The upper deck of a 3 inch quadcopter carries the battery and closes the bay over camera and boards. With the origin at the frame's centre and y rearward, it rests on five 4 mm posts with M2.5 threads at (±9.1, −47.9), (0, −19.7) and (±6.5, 38.2) mm, under cap screws whose heads are 4.5 mm wide and stand 2.5 mm above it. Two upright camera supports, 1.5 mm thick at x = ±10.25 mm, enter it with 3.75 mm long tabs centred at y = −39.2 and −29.2 mm, and the camera's lens tilts upward on the centre line ahead of y = −40 mm, by up to 30 degrees with a 14 mm barrel and 40 with a 12 mm one. The deck holds an 80 g battery under a 15 mm strap, with 8 N on it in a hard landing, as well as an SMA bulkhead socket near the tail, where the battery lead also passes. We build 3,000 a year, and the owner removes the deck to reach the boards.

The longest span under the battery is the 57.9 mm between the middle and rear posts. With 8 N at mid-span the moment is 8 × 57.9 / 4 = 116 N mm. In 2 mm phenolic laminate, with about 11.7 mm of width left at the narrowest section, that is about 15 MPa, so there is room for lightening windows.

The plate is drilled and routed, 100 mm long and 27 mm wide. Two 16 x 2 mm slots take the strap. It passes under the plate between them, which takes its lift. A battery wider than the 23.6 mm across the slots also bends the strap outward over the 1.1 mm rails. With 10 N in the strap, a rail then sees up to 10 × 16 / 12 = 13 N mm both outward and downward, or 33 + 18 = 51 MPa, about half of what phenolic laminate bears.

The middle post's screw head stands 2.5 mm proud under the battery, 19 mm ahead of the strap's middle, and on a bare deck could dent the soft cells in a hard landing, with a risk of fire. So a firm rubber pad of 60 Shore A, 18 x 40 mm and 4 mm thick, is glued on top between the strap slots, from y = −28 to 12 mm, with a 6 mm hole around that head, through which the screw still comes out. The landing's 8 N and 20 N from the strap's two sides, on only a quarter of the pad, make 28 / 180 = 0.16 MPa and squeeze it by less than 0.2 mm, so the cells stay about 1.3 mm above the head. A 3 mm pad would start only 0.5 mm above it, and could lose most of that to the squeeze and to a sheet 0.3 mm thin. The pad weighs about 3.3 g.

At the front, two lobes reach the posts and leave a notch about 11 mm wide for the rising lens. Only the top of the round barrel enters it, and the deck ends the tilt. At the rear are a 6.5 mm antenna opening, four cable-tie slots and a fork for the battery lead. The camera slots, 4.7 x 1.7 mm, leave only 0.85 mm of sheet outside them, a weak spot in a side impact.

CAD program (CadQuery, mm):

```python
"""Top plate."""

import math

import cadquery as cq

PLATE_T = 2.0  # this plate
THIN_T = 1.5  # camera plates, the upright supports
CORNER_R = 0.6  # the sharpest inside corner of a window
FRAME_HOLE = 2.7
M2_CLOSE_HOLE = 2.1
STANDOFFS = [(-9.1, -47.9), (9.1, -47.9), (0, -19.7), (-6.5, 38.2), (6.5, 38.2)]  # a 4 mm rubber pad, glued on top, keeps the battery off the middle one's screw head
SPARE_HOLES = [(10.2, -20.4), (8.2, 21.2)]  # M2 clearance
CAMERA_W = 19.0  # the standard width of a micro FPV camera; the front standoffs, 14.2 apart, pass the 14 mm barrel of its M12 lens
CAMERA_X = CAMERA_W / 2 + THIN_T / 2  # middle of a camera plate
TAB_Y, TAB_PITCH, SLOT_L, SLOT_W = -34.2, 10.0, 4.7, 1.7  # round-ended slots for the camera plates' tabs
KITE = [(0, -3.4, 1), (3.7, 0, CORNER_R), (0, 7.7, CORNER_R)]
TOP_OUTLINE = [
    (0, -40.6, 3), (3.2, -39.3, 3), (5.4, -39.7, 1.4), (5.6, -45.0, 10), (6.3, -50.4, 2.3), (11.6, -50.4, 2.5),  # notch and front lobe
    (12.6, -22.6, 3), (13.7, -19.8, 3), (12.3, -16.6, 3), (12.2, -10.2, 4), (12.9, -7.6, 4),  # front bump
    (12.9, 7.0, 3), (11.7, 9.6, 4), (10.9, 18.4, 4), (11.7, 21.6, 3.5), (9.6, 25.8, 6),  # strap rail and rear bump
    (8.9, 36.0, 6), (9.3, 39.4, 2.5), (5.9, 42.2, 4), (5.1, 46.8, 8), (3.8, 49.6, 0.5), (2.9, 49.4, 0.5),  # rear lobe and prong
    (2.9, 38.2, 2.8),  # fork
]
TOP_CHEVRON = [(0, -36.9, 0.8), (3.9, -32.5, 1.5), (5.5, -22.7, CORNER_R), (0, -28.4, 0.4)]
X_WINDOW = [(3.5, 1.2, 0.8), (5.0, 2.1, 0.8), (6.3, 10.0, 0.8), (4.8, 10.6, 0.8), (0, 1.6, 0.8)]  # one quarter
X_WINDOW_Y = -0.5
TOP_KITE_Y = 13.7
STRAP_X, STRAP_L, STRAP_W = 10.8, 16.0, 2.0
ANTENNA_Y, ANTENNA_D, ANTENNA_KEY_W, ANTENNA_KEY_TO = 28.8, 6.5, 1.2, 4.8  # SMA bulkhead socket
TIE_SLOTS, TIE_L, TIE_W = [(4.4, 24.2), (2.9, 34.7)], 3.0, 1.6


def rounded(corners):
    """The closed outline through a ring of corners (x, y, radius)."""
    outline = cq.Workplane("XY")
    for i, (x, y, r) in enumerate(corners):
        corner = cq.Vector(x, y)
        back = (cq.Vector(*corners[i - 1][:2]) - corner).normalized()
        ahead = (cq.Vector(*corners[(i + 1) % len(corners)][:2]) - corner).normalized()
        half_angle = back.getAngle(ahead) / 2
        setback = r / math.tan(half_angle)
        start = corner + back * setback
        middle = corner + (back + ahead).normalized() * (r / math.sin(half_angle) - r)
        end = corner + ahead * setback
        outline = outline.lineTo(start.x, start.y) if i else outline.moveTo(start.x, start.y)
        outline = outline.threePointArc((middle.x, middle.y), (end.x, end.y))
    return outline.close()


def both_sides(half):
    """The corners of a right half, and back along its mirror image."""
    return [*half, *[(-x, y, r) for x, y, r in reversed(half) if x]]


def both_ends(corners):
    """Corners on the side of +y, after their mirror images."""
    return [*[(x, -y, r) for x, y, r in reversed(corners) if y], *corners]


def pairs(points):
    return [(side * x, y) for x, y in points for side in (-1, 1)]


TAB_SLOTS = pairs([(CAMERA_X, TAB_Y - TAB_PITCH / 2), (CAMERA_X, TAB_Y + TAB_PITCH / 2)])

plate = rounded(both_sides(TOP_OUTLINE)).extrude(PLATE_T)

# Standoff holes, spare holes and the slots for the camera plates.
plate = (
    plate
    .pushPoints(STANDOFFS).circle(FRAME_HOLE / 2).cutBlind(PLATE_T)
    .pushPoints(pairs(SPARE_HOLES)).circle(M2_CLOSE_HOLE / 2).cutBlind(PLATE_T)
    .pushPoints(TAB_SLOTS).slot2D(SLOT_L, SLOT_W, 90).cutBlind(PLATE_T)
)

# Windows
plate = (
    plate
    .cut(rounded(both_sides(TOP_CHEVRON)).extrude(PLATE_T))
    .cut(rounded(both_sides(both_ends(X_WINDOW))).extrude(PLATE_T).translate((0, X_WINDOW_Y, 0)))
    .cut(rounded(both_sides(KITE)).extrude(PLATE_T).translate((0, TOP_KITE_Y, 0)))
)

# Strap slots, tie slots and the antenna socket
plate = (
    plate
    .pushPoints(pairs([(STRAP_X, X_WINDOW_Y)])).slot2D(STRAP_L, STRAP_W, 90).cutBlind(PLATE_T)
    .pushPoints(pairs(TIE_SLOTS)).slot2D(TIE_L, TIE_W, 90).cutBlind(PLATE_T)
    .pushPoints([(0, ANTENNA_Y)]).circle(ANTENNA_D / 2).cutBlind(PLATE_T)
    .pushPoints([(0, ANTENNA_Y + ANTENNA_KEY_TO / 2)]).slot2D(ANTENNA_KEY_TO, ANTENNA_KEY_W, 90).cutBlind(PLATE_T)
)

result = plate
```
